Air leaves a robot vacuum's fan through a soft duct. This part sits in the duct's mouth, to spread the jet and quieten it.

- Mouth: 20.7 mm wide and 27.7 mm high inside, with corners of about 1.3 mm radius.
- Only the last 6 mm of the duct have this height. Further in, the roof slopes down. Toward the open end the mouth widens by about 0.1 mm.
- The fan can build up 1,300 Pa behind the part if it clogs. It must stay in place without anything across the mouth.
- The air is filtered, dry and slightly warm.
- Quantity: 60,000 a year.

At 1,300 Pa the air pushes on 20.7 x 27.7 mm with about 0.75 N, and the mouth widens slightly toward the exit. The pad therefore has to hold itself by its own squeeze.

It is cut from open foam to 23 x 30 mm, a little over 1 mm larger than the mouth on every side, so it presses against all four walls. A thickness of 6 mm fills the mouth's full-height length, and the sloping roof behind keeps the pad from being pushed in too far. Corners of 1.5 mm radius follow those of the mouth and leave no open path.

A flat pad with one outline needs only a steel-rule die. Its grip on a clogged duct and its air resistance are to be tested.

CAD program (build123d, mm):

```python
"""Exhaust foam."""

from functools import cache
from build123d import *

NOZZLE_W = 20
NOZZLE_Z0 = 62
EXHAUST_L = 87
EXHAUST_TOP = 89
EXHAUST_SEAT, EXHAUST_OVERSIZE = EXHAUST_L - 6, 3  # the foam is cut larger than the duct's mouth, which grips it against the blast


@cache
def make_exhaust_foam():
    with BuildPart() as foam:
        with BuildSketch():
            RectangleRounded(NOZZLE_W + EXHAUST_OVERSIZE, EXHAUST_TOP - NOZZLE_Z0 + EXHAUST_OVERSIZE, 1.5)
        extrude(amount=EXHAUST_L - EXHAUST_SEAT)
    return foam.part


result = make_exhaust_foam()
```
